Please design the upper deck of a camera quadcopter. It carries the battery and closes the electronics bay. Datum: centre line x = 0, nose toward -y.

It stands on six 5 mm posts with M3 threads at (±17.8, -78.5), (±13, 10) and (±13, 77). A camera mount butts up at y = -88.3. The battery lies on a glued pad, 42 mm wide from y = -58 to 56 and 17 mm wide from 72 to 81, and no screw head may stand up under the pad. An XT60 plug, 17.8 mm across and 10.4 long, comes up through the deck at y = 88, with M3 screws at x = ±12.5. Side covers locate by tabs 6 mm long, from x = 18.4 to 20.2 on both sides, at y = -53 and 20. Antennas stand behind y = 100.

The battery presses with 40 N at worst. Outdoor use, 2,000 a year.

The deck is flat and full of holes, so it is routed from 2 mm phenolic laminate, which also insulates beside the battery plug.

Six windows, 26 mm wide, lighten it under the pad and leave two rails, 9.5 mm wide over most of their length, with crossbars. The widest crossbar, 12 mm, lies at the middle posts. If all 40 N were spread over the 88.5 mm front span, 40 x 88.5/8 = 443 N mm on two 9.5 x 2 mm rails would give 35 MPa, and about 40 where the front tab slots narrow them, which the laminate stands.

The middle post holes are countersunk to 6.8 mm, so those screws lie flush under the pad. The other M3 holes are plain, 3.3 mm. The tab slots are 2.4 mm wide, 0.3 mm clear on each side of a tab. They leave only 2 mm of rail outside them. The plug's opening is 18.4 x 11 mm. The front edge stops at y = -88, just short of the camera mount, and the rear edge at 98.

The model, in CadQuery:

```python
"""Top plate."""

import cadquery as cq

TOP_T = 2
M3_CLEAR = 3.3
M3_SINK = 6.8
TOP_EDGE = [(20, -88), (24, -83), (24, -66), (22.5, -60), (22.5, 58), (17, 70), (17, 94), (13, 98)]
TOP_WINDOWS = [(-49, 18), (-27, 18), (-5, 18), (24, 16), (43, 14), (59, 10)]  # y and length, under the pad
TOP_WINDOW_W = 26
FRONT_POST, MID_POST, REAR_POST = (17.8, -78.5), (13, 10), (13, 77)
SOCKET_Y = 88
SOCKET_PITCH = 25
SOCKET_BODY = (10.4, 17.8)
COVER_X = 18.4
TAB_L = 6
TAB_T = 1.8
TAB_PLAY = 0.3
TOP_TABS = (-53, 20)


def both(*points):
    """Each point and its twin across the centre line."""
    return [(side * x, y) for x, y in points for side in (1, -1)]


def whole(half):
    """A symmetric outline from its left half."""
    return [*half, *[(-x, y) for x, y in reversed(half)]]


def window(y, width, length, radius):
    """A block with rounded corners, to cut a window on the centre line."""
    return cq.Workplane("XY").center(0, y).rect(width, length).extrude(TOP_T).edges("|Z").fillet(radius)


SOCKET_SCREWS = both((SOCKET_PITCH / 2, SOCKET_Y))

plate = cq.Workplane("XY").polyline(whole(TOP_EDGE)).close().extrude(TOP_T).edges("|Z").fillet(3)
for y, length in TOP_WINDOWS:
    plate = plate.cut(window(y, TOP_WINDOW_W, length, 4))
plate = plate.cut(window(SOCKET_Y, SOCKET_BODY[1] + 0.6, SOCKET_BODY[0] + 0.6, 1.3))

slot_w = TAB_T + 2 * TAB_PLAY
plate = (
    plate.faces(">Z")
    .workplane(origin=(0, 0, TOP_T))
    .pushPoints(both(*[(COVER_X + TAB_T / 2, y) for y in TOP_TABS]))
    .slot2D(TAB_L - 0.8 + slot_w, slot_w, 90)
    .cutThruAll()
    .pushPoints([*both(FRONT_POST, REAR_POST), *SOCKET_SCREWS])
    .hole(M3_CLEAR)
    .pushPoints(both(MID_POST))
    .cskHole(M3_CLEAR, M3_SINK, 90)  # under the pad
)

result = plate
```
